On top of a driverless truck's sensor post, a lidar sits above a sheet-metal cap. Between them we need a carrier that stands over the cap and takes the lidar's own mounting plate. Dimensions in mm from the lidar's axis.

- Below: four M5 threads in the cap, at ±48 both ways, with 20 mm spacers on them. Screw heads of other equipment lie under the carrier, 4 high.
- Above: a plate on four 30 mm spacers, fixed with M4 screws from above. Its pattern is a square at ±38. It must come off without reaching under the carrier.
- The lidar's cable, 6 thick, rises 63 behind the axis.
- Load: under 0.5 kg, with the shaking of a truck at 2 m/s.
- 200 a year, indoors.

With half a kilogram to carry, a flat square of 3 mm DC01 sheet is stiff enough, and no fold is needed. It is laser-cut at 116 x 116 with corners of 10. That leaves 10 from the M5 holes to the edge and stays 2 clear of the cable.

The four outer holes are 5.5, for M5 screws down through the spacers into the cap.

The upper plate has to come off from above, so its threads must be captive. Four self-clinching M4 nuts are pressed in from below, into 5.4 holes at ±38. They stand 2 out of the underside, well within the 20 mm gap. Since they sit inside the M5 pattern, the two sets of screws do not get in each other's way.

The sheet is tumbled and powder-coated.

The part in build123d (millimetres):

```python
"""Lidar riser."""

from collections import namedtuple
from build123d import *

PITCH = {3: 0.5, 4: 0.7, 5: 0.8, 6: 1.0, 8: 1.25, 10: 1.5, 12: 1.75, 16: 2.0}
CLEAR = {3: 3.4, 4: 4.5, 5: 5.5, 6: 6.6, 8: 9.0, 10: 11.0, 12: 13.5, 16: 17.5}
CLINCH = {4: (5.4, 7.9, 2), 5: (6.4, 8.7, 2), 6: (8.7, 11, 4)}  # self-clinching nuts: hole, body, height
SHEET = 3
Bore = namedtuple("Bore", "at along d depth kind pitch")  # kind: drill, ream, sink, tap (all through), pit (plain), pilot (reamed) or blind (tapped)


def level(z=0):
    return Plane.XY.offset(z)


def grid(u, v, at=(0, 0)):
    return [(at[0] + a, at[1] + b) for a in sorted({-u, u}) for b in sorted({-v, v})]


def box(u0, u1, v0, v1, r=0):
    return [(u0, v0, r), (u1, v0, r), (u1, v1, r), (u0, v1, r)]


def centred(w, h, r=0, at=(0, 0)):
    return box(at[0] - w / 2, at[0] + w / 2, at[1] - h / 2, at[1] + h / 2, r)


def outline(plane, corners):
    """A sketch through corners (u, v) or (u, v, radius)."""
    if sum(a[0] * b[1] - a[1] * b[0] for a, b in zip(corners, corners[1:] + corners[:1])) < 0:
        corners = corners[::-1]
    with BuildSketch(plane) as sketch:
        Polygon(*[p[:2] for p in corners], align=None)
        for radius in sorted({p[2] for p in corners if len(p) > 2 and p[2] > 0}):
            spots = [Vector(p[:2]) for p in corners if len(p) > 2 and p[2] == radius]
            fillet([v for v in sketch.vertices() if any((Vector(v.X, v.Y) - s).length < 1e-6 for s in spots)], radius)
    return sketch.sketch


def circles(plane, points, d):
    with BuildSketch(plane) as sketch:
        with Locations(*points):
            Circle(d / 2)
    return sketch.sketch


def cut(sketch, depth):
    extrude(sketch, depth, both=True, mode=Mode.SUBTRACT)


def bores(plane, points, d, depth, kind="drill", pitch=None):
    """Machined holes that enter at a plane, against its normal."""
    pitch = pitch or (PITCH[d] if kind in ("tap", "blind") else None)
    return [Bore(tuple(plane.from_local_coords((*p, 0))), tuple(-plane.z_dir), d, depth, kind, pitch) for p in points]


def clinch_holes(plane, points, d, t):
    return bores(plane, points, CLINCH[d][0], t)


def sink_d(d):
    return round(2.24 * d, 2)  # ISO 10642


def drilled(holes):
    tools = []
    for hole in holes:
        at = Plane(hole.at, z_dir=hole.along)
        if hole.kind == "sink":
            cone = (sink_d(hole.d) - CLEAR[hole.d]) / 2
            tools += [Solid.make_cylinder(CLEAR[hole.d] / 2, hole.depth, at), Solid.make_cone(sink_d(hole.d) / 2, CLEAR[hole.d] / 2, cone, at)]
        else:
            tools.append(Solid.make_cylinder(hole.d / 2, hole.depth, at))
        if hole.kind == "pilot":  # it ends in the drill's point
            tools.append(Solid.make_cone(hole.d / 2 - 0.25, 0, 0.3 * (hole.d - 0.5), at.offset(hole.depth)))
        if hole.kind == "blind":
            tools.append(Solid.make_cylinder((hole.d - hole.pitch) / 2, hole.depth + 2 * hole.pitch, at))
    add(tools, mode=Mode.SUBTRACT)


RISER_SCREWS = grid(48, 48)
LEVEL_SCREWS = grid(38, 38)
LIDAR_RISER_HOLES = clinch_holes(level(SHEET), LEVEL_SCREWS, 4, SHEET)

with BuildPart() as riser:
    extrude(outline(level(), centred(116, 116, 10)), SHEET)
    cut(circles(level(), RISER_SCREWS, CLEAR[5]), SHEET)
    drilled(LIDAR_RISER_HOLES)

result = riser.part
```
